Two of these plates, one on each flank, carry the upper housing and camera head of a crawler on its scissor lift. The same part should fit both sides; 400 a year.

Datum: the rear pivot, forward and up positive.
- Rear pivot: a bush pressed into a 16 mm hole.
- Front pivot: an acetal slider, 11.8 mm high, reaching 12 mm ahead of its pivot and 28 behind. The pivot travels from 231.4 to 355.6 mm forward at height 0. The plate must stop it at both ends.
- Housing: M4 screws 20 and 141 mm forward, 18 and 34 up; 4 mm dowels between them at 26 up. Its underside is 42 up and ends 298 forward. From there to 321 forward a front block hangs down to 22 up, in the plate's way. An M5 screw from an outer ear comes in at 270 forward, 31 up.
- Head carrier: M4 screws 377 forward at −7.5 and 1.5; dowels at −15 and 9. Its flange stands across the plate's front end, 384 forward.

Between the housing's flank and the ear 8.05 mm are free. With the lift down, a prop may push up with 500 N under the lower edge, 257 mm forward. Silt and water.

One flat plate joins housing, head and lift, so the slot and the 16 mm bush hole can be milled in one set-up and stay parallel. It is 8 mm thick 6061-T6, anodised. All holes go right through, which lets the same part serve either side.

The slot is 12 mm high and 164.3 mm long: 124.2 mm of travel plus the 40 mm slider. Its ends are the hard stops.

The rail below the slot is 8 mm high. Pushed up by 500 N, it acts as a beam built in at both slot ends and sees 12.2 N m, or 142 MPa; the alloy yields at about 240 MPa. Above the slot 12 mm remain ahead of the housing. Behind that the plate rises to the housing's underside.

Dowel holes of 3.98 mm hold the position, so the M4 screws only clamp. The pins are pressed into both parts, so these holes are reamed together with those of housing and carrier, after anodising. The ear's screw has an M5 thread in the plate.

The part in FreeCAD (millimetres):

```python
"""Guide plate. x points to the rear and y up; the rear pivot lies at x = 186, y = 0. Names in Y are places along x."""

import math
import FreeCAD as App
import Part
from FreeCAD import Vector

METRIC = {2: (0.4, 1.6, 2.4), 2.5: (0.45, 2.05, 2.9), 3: (0.5, 2.5, 3.4), 4: (0.7, 3.3, 4.5), 5: (0.8, 4.2, 5.5), 8: (1.25, 6.8, 9),
          10: (1, 9, 11), 12: (1.5, 10.5, 13), 16: (1, 15, 17), 24: (1.5, 22.5, 25)}
DOWEL_D = 4
TIGHT = 0.02  # taken off a hole that holds a bought pin or ring
LINK_L = 360
LIFT_LOW, LIFT_HIGH = 9, 50
PIVOT_Y = 186
SLIDE_FRONT, SLIDE_BACK = (PIVOT_Y - LINK_L * math.cos(math.radians(a)) for a in (LIFT_LOW, LIFT_HIGH))
SLIDER_NOSE = 12
SLIDER_TAIL = 28
SLIDER_H = 12
PIVOT_BUSH_D = 16
BOX_FRONT = -112
BOX_BOTTOM = 42
GUIDE_T = 8
GUIDE_BAND = 10
GUIDE_NOSE = (-14, 18)
GUIDE_HEEL = -9
GUIDE_FRONT = -198
GUIDE_LUG_R = 13
GUIDE_SCREWS = [(y, z) for y in (45, 166) for z in (18, 34)]
GUIDE_PINS = [(y, 26) for y, _ in GUIDE_SCREWS[::2]]
EAR_AT = (-84, 31)
CARRIER_Y, GUIDE_TOE = -191, -20
CARRIER_SCREWS, CARRIER_PINS = ([(CARRIER_Y, z) for z in pair] for pair in ((-7.5, 1.5), (-15, 9)))


def outline(*corners):
    """The edges of an open run of straight lines; a third number at a corner rounds it."""
    edges, last = [], Vector(corners[0][0], corners[0][1], 0)
    for before, corner, after in zip(corners, corners[1:], corners[2:]):
        here = Vector(corner[0], corner[1], 0)
        if len(corner) == 2:
            edges.append(Part.LineSegment(last, here).toShape())
            last = here
            continue
        r = corner[2]
        a, b = ((Vector(p[0], p[1], 0) - here).normalize() for p in (before, after))
        half = a.getAngle(b) / 2
        leg = r / math.tan(half)
        start, stop = here + a * leg, here + b * leg
        middle = here + (a + b).normalize() * (r / math.sin(half) - r)
        edges.append(Part.LineSegment(last, start).toShape())
        edges.append(Part.Arc(start, middle, stop).toShape())
        last = stop
    edges.append(Part.LineSegment(last, Vector(corners[-1][0], corners[-1][1], 0)).toShape())
    return edges


def bores(d, points):
    """Round holes through the plate."""
    return [Part.makeCylinder(d / 2, GUIDE_T, Vector(x, y, 0)) for x, y in points]


(low, high), lug, end = GUIDE_NOSE, GUIDE_LUG_R, PIVOT_Y + GUIDE_LUG_R
front, back, toe = SLIDE_FRONT - SLIDER_NOSE, SLIDE_BACK + SLIDER_TAIL, 2 * CARRIER_Y - GUIDE_FRONT

edges = outline((end, 0), (end, BOX_BOTTOM), (BOX_FRONT + 1, BOX_BOTTOM), (BOX_FRONT + 1, high, 6), (GUIDE_FRONT, high),
                (GUIDE_FRONT, GUIDE_TOE), (toe, GUIDE_TOE, 3), (toe + low - GUIDE_TOE, low, 6), (GUIDE_HEEL, low, 12),
                (GUIDE_HEEL + 10, GUIDE_BAND, 10), (PIVOT_Y - lug, GUIDE_BAND, 6), (PIVOT_Y - lug, 0))
edges.append(Part.Arc(Vector(PIVOT_Y - lug, 0, 0), Vector(PIVOT_Y, -lug, 0), Vector(end, 0, 0)).toShape())
plate = Part.Face(Part.Wire(edges)).extrude(Vector(0, 0, GUIDE_T))

slot = Part.makeBox(back - front + 0.1, SLIDER_H, GUIDE_T, Vector(front - 0.05, -SLIDER_H / 2, 0))
slot = slot.makeFillet(4.2, [e for e in slot.Edges if e.BoundBox.ZLength > GUIDE_T / 2])

holes = bores(PIVOT_BUSH_D, [(PIVOT_Y, 0)])
holes += bores(METRIC[4][2], GUIDE_SCREWS + CARRIER_SCREWS)
holes += bores(DOWEL_D - TIGHT, GUIDE_PINS + CARRIER_PINS)
holes += bores(5, [EAR_AT])

result = plate.cut([slot] + holes)
Part.show(result)
```
